Needed: the rod-end cover of a 50 mm bore air cylinder, 5,000 a year. It guides and seals a 20 mm rod. Positions run outward from the barrel's end face.

- Barrel: 58 mm outside; O-ring seat 53.4 mm, 4.5 mm deep, then M53 x 1.5 to 11.5 mm. O-ring 50.5 x 1.5. On the ports' side the thread's groove lies a whole number of pitches and a half from the end face.
- The piston's bumper (36 mm bore, 46 mm outside) lands 11 mm inside the barrel.
- Rod bush: 23 mm outside, 25 mm long, pressed in.
- Rod seal: 20 x 28 x 5, with a wiper lip in front.
- Side port for R 1/4: axis at 13 mm, seat 27.5 mm from the rod's axis, in line with the rear port within 15°.
- Mounting plate at 27 mm: four M8 screws on a 32 mm square.
- Or two opposed M12 x 1.25 pivot screws at 14 mm, square to the port, with 16 mm shoulders, 2 mm long.
- 10 bar, 1,963 N, damp, salt and dust.

The bush and the seal must share the thread's axis, so the spigot, thread, bush seat and seal groove are turned in one chucking. The cover is 6061-T6 bar, anodised.

The thread is timed to the port: on the port's side its groove lies a whole number of pitches from the shoulder that meets the barrel, where the barrel has a ridge to fill it. With an untimed thread the port could stop at any angle when the cover is home, up to 180° from the rear one. The 15° between the ports is only 0.06 mm along the thread, for both covers and the barrel together. So the port is milled in the thread's own chucking, at a set spindle angle, and a marked ring gauge, screwed home, checks it. The program draws the thread plain and gives its timing as a number.

The seal sits in a closed 28 mm groove, between a 20.6 mm rod hole behind and a 23 mm opening in front, so it needs no retaining ring. A boss 30 mm across and 2 mm high shelters the wiper lip. The bush seat starts 8 mm behind the outer face and ends in a shoulder against the bush.

Space round the bush is tight. The port is 14.5 mm deep and leaves 1.5 mm to the bush seat. Its bottom is milled flat, as an ordinary drill's point would reach 3.5 mm further and break through. The 4 mm airway lies 15.5 mm off the axis, with 2 mm of metal to the seat, and opens just inside the bumper's bore. The pivot holes are blind and stop 4 mm from the seat, so neither they nor the M8 holes can leak. Flats 55 mm apart take the spanner and seat the pivots.

CAD program (CadQuery, mm):

```python
"""Front cover. z runs inward from its outer face; the barrel's end face is at z = 27, so the brief's positions are 27 - z."""

import cadquery as cq


class Thread:
    def __init__(self, d, pitch, core):
        self.d, self.pitch, self.core = d, pitch, core


COVER_THREAD = Thread(53, 1.5, 51.5)  # M53 x 1.5, screwed home on the flats to 80 N m, with threadlocker
# The thread is drawn plain, but cut in time with the port: on the port's side (+x) its groove lies a whole number of pitches
# from the shoulder at z = 27
PIVOT_THREAD = Thread(12, 1.25, 10.8)  # M12 x 1.25
M8 = Thread(8, 1.25, 6.8)
PIPE_4 = Thread(13.157, 1.337, 11.6)
PORT_TAP = 12.4
PORT_DEPTH = 14.5
GASKET_LAND = 1.8
GASKET_GROOVE = 2.5
GASKET_PLAY = 0.1
GASKET_TO = GASKET_LAND + GASKET_GROOVE
BARREL_D = 58
FRONT_LEN = 27
EDGE = 0.6
SEAM = 0.2
SPIGOT, GASKET_GROOVE_D, GASKET_SEAT_D = 11, 51, 53.4
FLATS, FLAT_LEN = 55, 24
PORT_AT, PORT_SPOT_D = 14, 16
AIRWAY_D, AIRWAY_X = 4, 15.5  # from the port into the barrel
BOSS_D, BOSS_H, WIPER_HOLE_D = 30, 2, 23
SEAL_GROOVE_D, SEAL_FROM, SEAL_TO, ROD_HOLE_D = 28, 0.5, 5.5, 20.6
BUSH_D = 23
BUSH_AT = 8
PIVOT_AT, PIVOT_SEAT_D, PIVOT_SEAT, MOUNT_SQUARE = 13, 16, 2, 32
PIVOT_TAP, PIVOT_DEPTH, MOUNT_TAP, MOUNT_DEPTH = 10, 12, 12, 16
PORT_X = FLATS / 2
MOUNT_HOLES = [(i * MOUNT_SQUARE / 2, j * MOUNT_SQUARE / 2) for i, j in ((1, 1), (-1, 1), (-1, -1), (1, -1))]


def turned(points):
    """A round piece about z, from the (diameter, z) corners of half its section."""
    return cq.Workplane("XZ").polyline([(d / 2, z) for d, z in points]).close().revolve(360, (0, 0, 0), (0, 1, 0))


def hole(at, along, wall):
    """The cutter for a round hole from a point along a direction; wall lists its (diameter, depth) corners."""
    closed = [(0, wall[0][1]), *wall] + ([(0, wall[-1][1])] if wall[-1][0] else [])
    return turned(closed).val().moved(cq.Plane(at, normal=along).location)


def drilled(d, depth, point=True):
    return [(d, 0), (d, depth)] + [(0, depth + 0.3 * d)] * point


def tapped(thread, tap, depth, point=True, start=0, lead=0.4):
    return [(thread.d + 2 * lead, start), (thread.d, start + lead), (thread.d, tap), (thread.core, tap), *drilled(thread.core, depth, point)[1:]]


def gasket_neck(seat_d, root, thread):
    """From a shoulder: the land, and the O-ring's groove, which is also the thread's relief."""
    land = seat_d - GASKET_PLAY
    return [(land, 0), (land, GASKET_LAND), (root, GASKET_LAND), (root, GASKET_TO), (thread.d, GASKET_TO)]


def cover_outside(length):
    """From the outer face to the end of the spigot."""
    neck = [(d, length + z) for d, z in gasket_neck(GASKET_SEAT_D, GASKET_GROOVE_D, COVER_THREAD)]
    return [(BARREL_D - 2 * EDGE, 0), (BARREL_D, EDGE), (BARREL_D, length - SEAM), (BARREL_D - 2 * SEAM, length), *neck,
            (COVER_THREAD.d, length + SPIGOT - 1), (COVER_THREAD.d - 2, length + SPIGOT)]


def flats_and_port(body, length):
    beside_flats = (
        cq.Workplane("XY")
        .pushPoints([(0, side * (FLATS / 2 + BARREL_D) / 2) for side in (-1, 1)])
        .rect(BARREL_D, BARREL_D - FLATS / 2)
        .extrude(FLAT_LEN)
    )
    port = hole((PORT_X, 0, PORT_AT), (-1, 0, 0),
                [(PORT_SPOT_D, -2), (PORT_SPOT_D, 0), *tapped(PIPE_4, PORT_TAP, PORT_DEPTH, point=False)])
    airway = hole((AIRWAY_X, 0, length + SPIGOT), (0, 0, -1), drilled(AIRWAY_D, length + SPIGOT - PORT_AT - 3))
    return body.cut(beside_flats).cut(port).cut(airway)


FRONT_BOSS = [(BOSS_D - 0.6, -BOSS_H), (BOSS_D, 0.3 - BOSS_H), (BOSS_D, 0)]
FRONT_BORE = [(BUSH_D + 1, FRONT_LEN + SPIGOT), (BUSH_D, FRONT_LEN + SPIGOT - 1), (BUSH_D, BUSH_AT), (ROD_HOLE_D, BUSH_AT),
              (ROD_HOLE_D, SEAL_TO),
              (SEAL_GROOVE_D, SEAL_TO), (SEAL_GROOVE_D, SEAL_FROM), (WIPER_HOLE_D, SEAL_FROM), (WIPER_HOLE_D, -BOSS_H)]

cover = turned(FRONT_BOSS + cover_outside(FRONT_LEN) + FRONT_BORE)
cover = flats_and_port(cover, FRONT_LEN)
for side in (-1, 1):  # blind pivot holes
    cover = cover.cut(hole(
        (0, side * FLATS / 2, PIVOT_AT), (0, -side, 0),
        [(PIVOT_SEAT_D, 0), (PIVOT_SEAT_D, PIVOT_SEAT), *tapped(PIVOT_THREAD, PIVOT_TAP, PIVOT_DEPTH, point=False, start=PIVOT_SEAT)]))
for x, y in MOUNT_HOLES:
    cover = cover.cut(hole((x, y, 0), (0, 0, 1), tapped(M8, MOUNT_TAP, MOUNT_DEPTH)))

result = cover
```
